An instrument arm finds its zero when a flag on it enters a slotted optical switch near the right end of its travel. Datum: the front screw hole under the arm, with the arm at that end; x right, y back.

- Fixes to the arm's flat underside by two M3 threads at (0, 0) and (0, 14).
- The switch's beam lies at x 99. Its slot is open from y 38 to 45, is 3 mm high and runs along x. The slot's mid-height is 0.6 mm below the arm's underside.
- The switch is mounted on a wall at y 48, and its screw heads reach forward to y 44.
- The beam must be blocked just before the arm's end stop.
- The arm moves along x at up to 200 mm/s.
- 200 a year.

The slot's middle lies just under the arm's underside, so a flat plate screwed there enters it without a bend. At 1.21 mm thick its middle falls on the slot's, with 0.9 mm free above and below.

It is laser cut from stainless 304 and tumbled, which gives an opaque, clean edge with no coating to chip.

From the two 3.4 mm holes the plate widens and sends a finger 14 mm wide to the right. The finger ends at x 101, so it covers the beam 2 mm before the end of travel. Its rear edge at y 43 reaches 5 mm into the slot and stays 1 mm clear of the switch's screw heads, provided the plate is screwed on square. The holes have 0.4 mm of play and lie only 14 mm apart, so the finger's end can swing 2.9 mm either way, enough to strike those heads. Before the two screws are tightened, the arm is therefore slid gently to its right end by hand, with the power off, and the finger is set 1 mm clear of the heads.

The finger sags by about 0.03 mm under its own weight, which is nothing against 0.9 mm. Its corners are rounded.

CAD program (CadQuery, mm):

```python
"""X flag, in the instrument's coordinates: x right, y back, z up. The arm is drawn 149 short of its right end.
The brief's datum, the front screw hole at the arm's underside, lies here at (85.85, 178, 407.6)."""

import cadquery as cq

T = 1.21
CLEAR = {2.5: 2.9, 3: 3.4, 4: 4.5, 5: 5.5, 6: 6.6, 8: 9}
X_RANGE = (-286, 149)  # the arm's travel to its left and right end stops, from where it is drawn
COVER_Y = 226
X_HOME = 334
ARM_Z = 433
ARM_RIGHT = 140
ARM_W = 63.5
ARM_WALL = 1.6
ARM_LEFT = ARM_RIGHT - ARM_W
SPINE_T = 15.5
SPINE_H = 50.8
SPINE_X = ARM_LEFT + ARM_WALL
X_FLAG_SCREWS = (178, 192)

X_FLAG_Z = ARM_Z - SPINE_H / 2 - T

x, tip = SPINE_X + SPINE_T / 2, X_HOME + 2 - X_RANGE[1]
flag = (
    cq.Workplane("XY", origin=(0, 0, X_FLAG_Z))
    .polyline([(x - 6, 172), (x + 8, 172), (x + 30, 207), (tip, 207), (tip, COVER_Y - 5), (x - 6, COVER_Y - 5)])
    .close()
    .extrude(T)
    .edges("|Z").edges("<X or <Y").fillet(2)
    .edges("|Z").edges(cq.selectors.NearestToPointSelector((x + 30, 207, X_FLAG_Z + T / 2))).fillet(5)
    .edges("|Z").edges(">X").fillet(1)
    .faces(">Z").workplane(origin=(0, 0, 0))
    .pushPoints([(x, y) for y in X_FLAG_SCREWS])
    .hole(CLEAR[3])
)

result = flag
```
